Six pieces a year close the ends of worm gearboxes in robot wrists, each carrying one end of a worm. From the worm's axis, two 6 mm square rails, their edges rounded at 1.5 mm, run past at ±14.5 mm, level with the axis and with M2 threads from above, 16.5 mm from the gearbox's middle; two tie rods end at (±14, −5.6) mm and two 5 mm side walls, 5.5 to 10.5 mm out, have M2 threads 14 mm down and ledges 17 mm down. A gear of 21.4 mm radius and 8.6 mm width turns between the walls, 26 mm below the worm; rods and walls end 14 mm from the gearbox's middle, where a 12 mm thrust bearing presses outward with up to 850 N, and the worm's 6 × 10 × 3 mm ball bearing stands from 16 to 19 mm.

The plate holds the worm's height over the gear and takes its thrust. I mill it from 5 mm 6061-T6. The ball bearing's seat is sunk 3 mm from outside at 9.99 mm, which leaves a 2 mm lip with an 8.4 mm hole. The thrust bearing presses on this lip: 850 / (π × 10 × 2) = 14 MPa in shear.

Notches fit over the two rails, and 2.6 mm ears above them take screws down into the rails; their holes are drilled in a jig. Two legs stand on the side walls' ledges, so metal contact sets the height and keeps the worm from sinking toward the gear. Under load the 20° teeth push it the other way, with 850 × tan 20° = 309 N over both plates, and there only the grip of the screws into the walls holds it: if they slip, it rises by the play in their 2.2 mm holes, 0.2 mm at most. At full thrust they can. The gear also tilts the worm, 6 mm off its axis, so the plate that takes the thrust gets nearly all of the push: 309 / 2 + 850 × 6 / 35 = 300 N. Its two M2 screws into the walls, drawn to about 900 N each, grip with 0.15 × 2 × (900 − 850 / 4) = 206 N. As drawn, the plate therefore doesn't hold the height at full thrust. These two screws must be set in epoxy that fills their holes, with the legs pressed onto the ledges until it is hard; it then bears 300 / (2 × 2 × 5) = 15 MPa, which is easy for it.

Between the legs an 11 mm gap lets the gear through. It starts 9.5 mm below the axis, 0.3 mm above the gear's rim at the plate's inner face. Four 2.2 mm holes take the screws into rods and walls.

The part in FreeCAD (millimetres):

```python
"""End plate."""

import math
import FreeCAD as App
import Part
from FreeCAD import Vector

Y = Vector(0, 1, 0)
Z = Vector(0, 0, 1)
SIDES = (-1, 1)
LEAD_IN = 0.3
CORNER = 1.2
CLEAR = {1.6: 1.8, 2: 2.2, 2.5: 2.7, 3: 3.4}
MF106 = (6, 10, 3, 7.2, 11.2, 0.6)
MR106 = (6, 10, 3, 7.2, 10, 0)
SEAT_PRESS = 0.01
SEAT = MF106[1] - SEAT_PRESS
SEAT_LIP = 8.4
MODULE = 1
WORM_D = 12
WRIST_TEETH = 40
WRIST_CENTRES = (WORM_D + MODULE * WRIST_TEETH) / 2
PLATE_T = 5
END_TOP_R, END_R, EAR_TOP, LEG_DROP, LEG_NOTCH = 12.5, 17.5, 5.6, 17, 9.5
RAIL = 6
RAIL_X = 14.5
TIE_RODS = [(s * 14, -5.6) for s in SIDES]
CHEEK_INNER = 5.5
CHEEK_SCREW_Z = 12
LEG_FILLET = 2


def at_z(points, z):
    return [Vector(x, y, z) for x, y in points]


def bores(shape, points, along, d, depth, lead=0):
    """Round holes from the points, with a lead-in chamfer at the mouth."""
    for p in points:
        shape = shape.cut(Part.makeCylinder(d / 2, depth, p, along))
        if lead:
            shape = shape.cut(Part.makeCone(d / 2 + lead, d / 2 - lead, 2 * lead, p, along))
    return shape


def line(start, end):
    return Part.LineSegment(start, end).toShape()


def arc(centre, start, end):
    """The shorter arc about the centre."""
    radius = (start - centre).Length
    middle = centre + ((start + end) * 0.5 - centre).normalize() * radius
    return Part.Arc(start, middle, end).toShape()


def end_plate_outline():
    """About the worm's axis, with y away from the gear: a crown, two ears over the rails' notches and two legs."""
    outer = CHEEK_INNER + PLATE_T
    rail_in = RAIL_X - RAIL / 2
    rail_top, rail_bottom = RAIL / 2, -RAIL / 2 - 0.1
    # centres of the fillets between crown and ear, and between rim and leg
    crown_y = EAR_TOP + CORNER
    crown_x = math.sqrt((END_TOP_R + CORNER) ** 2 - crown_y ** 2)
    leg_x = outer + LEG_FILLET
    leg_y = -math.sqrt((END_R + LEG_FILLET) ** 2 - leg_x ** 2)

    sides, crown_ends, notch_ends = [], [], []
    for s in SIDES:
        def at(x, y):
            return Vector(s * x, y, 0)

        # crown to ear
        centre = at(crown_x, crown_y)
        crown_end = centre * (END_TOP_R / (END_TOP_R + CORNER))
        edges = [
            arc(centre, crown_end, at(crown_x, EAR_TOP)),
            line(at(crown_x, EAR_TOP), at(END_R, EAR_TOP)),
            line(at(END_R, EAR_TOP), at(END_R, rail_top)),
            line(at(END_R, rail_top), at(rail_in + CORNER, rail_top)),
        ]

        # notch for the rail
        upper = at(rail_in + CORNER, rail_top - CORNER)
        lower = at(rail_in + CORNER, rail_bottom + CORNER)
        rim = at(math.sqrt(END_R ** 2 - rail_bottom ** 2), rail_bottom)
        edges += [
            arc(upper, at(rail_in + CORNER, rail_top), at(rail_in, rail_top - CORNER)),
            line(at(rail_in, rail_top - CORNER), at(rail_in, rail_bottom + CORNER)),
            arc(lower, at(rail_in, rail_bottom + CORNER), at(rail_in + CORNER, rail_bottom)),
            line(at(rail_in + CORNER, rail_bottom), rim),
        ]

        # rim and leg
        centre = at(leg_x, leg_y)
        rim_end = centre * (END_R / (END_R + LEG_FILLET))
        notch_end = at(CHEEK_INNER - CORNER, -LEG_NOTCH)
        edges += [
            arc(Vector(0, 0, 0), rim, rim_end),
            arc(centre, rim_end, at(outer, leg_y)),
            line(at(outer, leg_y), at(outer, -LEG_DROP)),
            line(at(outer, -LEG_DROP), at(CHEEK_INNER, -LEG_DROP)),
            line(at(CHEEK_INNER, -LEG_DROP), at(CHEEK_INNER, -LEG_NOTCH - CORNER)),
            arc(at(CHEEK_INNER - CORNER, -LEG_NOTCH - CORNER), at(CHEEK_INNER, -LEG_NOTCH - CORNER), notch_end),
        ]
        sides.append(edges)
        crown_ends.append(crown_end)
        notch_ends.append(notch_end)

    left, right = sides
    notch = line(notch_ends[0], notch_ends[1])
    crown = Part.Arc(crown_ends[1], Vector(0, END_TOP_R, 0), crown_ends[0]).toShape()
    return Part.Face(Part.Wire(left + [notch] + right[::-1] + [crown]))


END_SCREWS = TIE_RODS + [(s * (CHEEK_INNER + PLATE_T / 2), CHEEK_SCREW_Z - WRIST_CENTRES) for s in SIDES]
EAR_HOLES = [Vector(s * RAIL_X, EAR_TOP, PLATE_T / 2) for s in SIDES]


def make_end_plate():
    """The inner face, 14 mm from the gearbox's middle, lies on z = 0, and z points outward."""
    plate = end_plate_outline().extrude(Z * PLATE_T)
    plate = bores(plate, [Vector(0, 0, 0)], Z, SEAT_LIP, PLATE_T)
    plate = bores(plate, [Vector(0, 0, PLATE_T)], -Z, SEAT, MR106[2], LEAD_IN)
    plate = bores(plate, at_z(END_SCREWS, 0), Z, CLEAR[2], PLATE_T)
    plate = bores(plate, EAR_HOLES, -Y, CLEAR[2], EAR_TOP)
    return plate


result = make_end_plate()
Part.show(result)
```
